Between a robot's shoulder and elbow housings runs one straight link, whose two seating faces are 183 mm apart.

Count from the shoulder's face. There the housing is Ø89.2 outside, with a Ø78 socket 13 deep, twelve radial M4 screws 6.5 mm from the face and a dowel hole for Ø3, 35 mm off-axis. At 183 mm the elbow housing is Ø75.2, with a Ø66 socket 11 deep, ten radial M3 screws 5.5 mm from the face and a dowel hole for Ø3, 30 mm off-axis, on the same side as the first. Screws start half a pitch from the dowel. Along its socket each housing is 2 mm slimmer, to seat a rubber band that covers the screws. A loose cable with a 22 mm wide plug is threaded through. The link carries up to 145 N m at the shoulder and 72 at the elbow, and should bend as little as possible. Another link swings past, so stay within Ø100. We build 500 a year, for indoor use.

Stiffness for little weight means a wide tube, so I turn it from thick-walled 6061-T6 and paint it, with the spigots and the collars' seating faces masked. The plain part is Ø74 with a Ø65 bore. Its section modulus is 16.1 cm³, so 145 N m stresses it to 9 MPa.

Each end has a collar as wide as its housing and a spigot with 0.04 mm of play. The spigots are 12.7 and 10.7 mm long, 0.3 short of the socket floors, so only the collars seat and set the length.

The elbow spigot is Ø65.96, and a Ø65 bore would leave it half a millimetre of wall. So the wide bore stops about 115 mm in and tapers to Ø54, which gives 6 mm for the M3 threads. The shoulder spigot has 6.5 mm for its M4. Both dowels are pressed into reamed holes in the spigot ends and clock the two housings to each other.

The part in FreeCAD (millimetres):

```python
"""Upper arm tube."""

import math
import FreeCAD as App
import Part
from FreeCAD import Vector

UPPER_ARM = 300  # J2 to J3
BRANCH_STEP = 0.4  # a branch is this much slimmer than its barrel
SLIP = 0.04  # play of spigots and pilots, on the diameter
DOWEL_ROOM = 0.8  # under a dowel's or pin's end


class Size:
    """One size of joint. Its frame: z along the axis from the output to the cap, x along the branch."""

    def __init__(self, radius, branch, band, socket, hollow, radial, dowel):
        # outside
        self.radius = radius
        self.branch = branch
        self.band = band
        # socket and spigot under the band
        self.socket = socket
        self.hollow = hollow
        self.radial = radial  # count, thread, length
        self.dowel = dowel  # diameter, length
        self.dowel_radius = (socket + hollow) / 4


SHOULDER = Size(radius=45, branch=61, band=13, socket=78, hollow=62, radial=(12, 4, 10), dowel=(3, 8))
ELBOW = Size(radius=38, branch=56, band=11, socket=66, hollow=54, radial=(10, 3, 8), dowel=(3, 8))
UPPER_TUBE_D, UPPER_COLLAR = 74, 5.5
UPPER_TUBE_WIDE_BORE, UPPER_TUBE_WIDE_LENGTH = 65, 120
FORE_COLLAR = 2
TUBE_RELIEF = 0.3  # a tube seats on its collar alone: its spigot ends this far short of the socket's floor
UPPER_TUBE_LENGTH = UPPER_ARM - SHOULDER.branch - ELBOW.branch


def polar(radius, degrees):
    return radius * math.cos(math.radians(degrees)), radius * math.sin(math.radians(degrees))


def outline(corners):
    """The points of a turned outline. A corner is (radius, z), or (radius, z, chamfer)."""
    points = []
    for k, (r, z, *size) in enumerate(corners):
        if not size:
            points.append((r, z))
            continue
        for other in (corners[k - 1], corners[(k + 1) % len(corners)]):
            share = size[0] / math.dist((r, z), other[:2])
            points.append((r + (other[0] - r) * share, z + (other[1] - z) * share))
    return points


def section(corners):
    """Half the section of a round piece, to be revolved about z."""
    points = [Vector(r, 0, z) for r, z in outline(corners)]
    return Part.Face(Part.makePolygon(points + points[:1]))


def radial_angles(j):
    return [(k + 0.5) * 360 / j.radial[0] for k in range(j.radial[0])]


def dowel_hole(j, relief=0):
    r, depth = j.dowel[0] / 2, j.dowel[1] / 2 + DOWEL_ROOM
    mouth = Vector(j.dowel_radius, 0, relief - j.band)
    hole = Part.makeCylinder(r, depth + 0.5, mouth - Vector(0, 0, 0.5))
    tip = Part.makeCone(r, 0, 0.6 * r, mouth + Vector(0, 0, depth))
    return hole.fuse(tip)


def spigot_holes(j, relief=0):
    """Threads are drawn at their major diameter."""
    wall = (j.socket - j.hollow) / 2
    holes = []
    for a in radial_angles(j):
        start = Vector(*polar((j.socket - SLIP) / 2 + 0.5, a), -j.band / 2)
        holes.append(Part.makeCylinder(j.radial[1] / 2, wall + 2, start, Vector(*polar(-1, a), 0)))
    return holes + [dowel_hole(j, relief)]


def tube_end(j, tube_d, collar):
    """An arm tube's outside from the spigot's end to the plain tube."""
    r, outer, tube = (j.socket - SLIP) / 2, j.radius - BRANCH_STEP, tube_d / 2
    step = outer - tube
    back = [(outer, collar, 1.5), (tube, collar, 2)] if step > 4 else [(outer, collar - step / 2), (tube, collar + step / 2)]
    return [(r, TUBE_RELIEF - j.band, 0.5), (r, 0), (outer, 0), *back]


def far_end(corners, length):
    return [(r, length - z, *edge) for r, z, *edge in reversed(corners)]


def upper_tube_outline():
    wide, narrow, step = UPPER_TUBE_WIDE_BORE / 2, ELBOW.hollow / 2, UPPER_TUBE_WIDE_LENGTH - SHOULDER.band
    return [(wide, TUBE_RELIEF - SHOULDER.band, 0.3), *tube_end(SHOULDER, UPPER_TUBE_D, UPPER_COLLAR), *far_end(tube_end(ELBOW, UPPER_TUBE_D, FORE_COLLAR), UPPER_TUBE_LENGTH),
            (narrow, UPPER_TUBE_LENGTH + ELBOW.band - TUBE_RELIEF, 0.3), (narrow, step), (wide, step - wide + narrow)]


UPPER_TUBE_END = App.Placement(Vector(0, 0, UPPER_TUBE_LENGTH), App.Rotation(Vector(1, 0, 0), 180))


def upper_tube_holes():
    return spigot_holes(SHOULDER, TUBE_RELIEF) + [hole.transformed(UPPER_TUBE_END.toMatrix()) for hole in spigot_holes(ELBOW, TUBE_RELIEF)]


def make_upper_arm_tube():
    tube = section(upper_tube_outline()).revolve(Vector(0, 0, 0), Vector(0, 0, 1), 360)
    return tube.cut(upper_tube_holes())


result = make_upper_arm_tube()
Part.show(result)
```
